A drone's nose cover has a long notch across its front, which needs a dark, smooth closure that also hides the notch's edges. Measured from the notch's middle and the cover's flat outer face, the notch is 71.2 mm wide at its top and 5.2 mm high, its ends lean outward by 3° toward the bottom, and the wall is 1.2 mm thick; the body's edge closes it below. A sprung plate moves 3 mm behind the wall, so nothing may stand more than 1 mm inside, and the piece sees only airflow, handling, sun and 0 to 40 °C; 30,000 are needed a year.

The piece has to close a notch, hide its edges and stay clear of the moving plate. Black polycarbonate, injection-moulded, gives a glossy face that stands knocks.

A tongue of 71 x 5 mm fits the notch with 0.1 mm at each upper end and 0.2 mm in height, which locates the strip while its adhesive sets. It reaches about 1.25 mm behind the face plate, so it fills the wall and ends flush inside.

The face plate is 74 x 6 mm and stands 1.2 mm thick. It laps the notch by more than 1 mm at the ends and 0.4 mm above and below, which covers the gaps along the edges. Its corners are rounded by 1.2 mm, which laps the notch's lower corners by 0.4 mm, and still by 0.2 mm if the strip sits high by the tongue's 0.2 mm of play. Rounded by 2.4 mm, the plate would reach only 0.03 mm past them, and that play could bare them by 0.14 mm. Its edges lean 2° so that it leaves the mould, and the front edge is rounded by 0.4 mm.

CAD program (CadQuery, mm):

```python
"""Nose strip. The dark closure across the nose, with a tongue that fills the cover's notch.
The origin is the drone's: the notch's middle lies at x = 0, z = 52.6, and the cover's outer face at about y = -114.3; -y points outward and z up."""

import cadquery as cq

STRIP_SEAM = 50
NOSE = -114.4
STRIP_HALF, STRIP_TOP, STRIP_PROUD = 35.6, 55.2, 1.2


def oblong(x0, x1, y0, y1, radius):
    return (
        cq.Sketch()
        .push([((x0 + x1) / 2, (y0 + y1) / 2)])
        .rect(x1 - x0, y1 - y0)
        .reset()
        .vertices()
        .fillet(radius)
    )


face = oblong(-STRIP_HALF - 1.4, STRIP_HALF + 1.4, STRIP_SEAM - 0.4, STRIP_TOP + 0.4, 1.2)  # a rounding of 2.4 could bare the notch's lower corners
strip = (
    cq.Workplane("XZ", origin=(0, NOSE - 0.05, 0))
    .placeSketch(face)
    .extrude(STRIP_PROUD, taper=2)
    .faces("<Y")
    .edges()
    .fillet(0.4)
)

tongue = (
    cq.Workplane("XZ", origin=(0, NOSE + 1.2, 0))
    .placeSketch(oblong(-STRIP_HALF + 0.1, STRIP_HALF - 0.1, STRIP_SEAM, STRIP_TOP - 0.2, 0.8))
    .extrude(1.2 + 0.1)
)

result = strip.union(tongue)
```
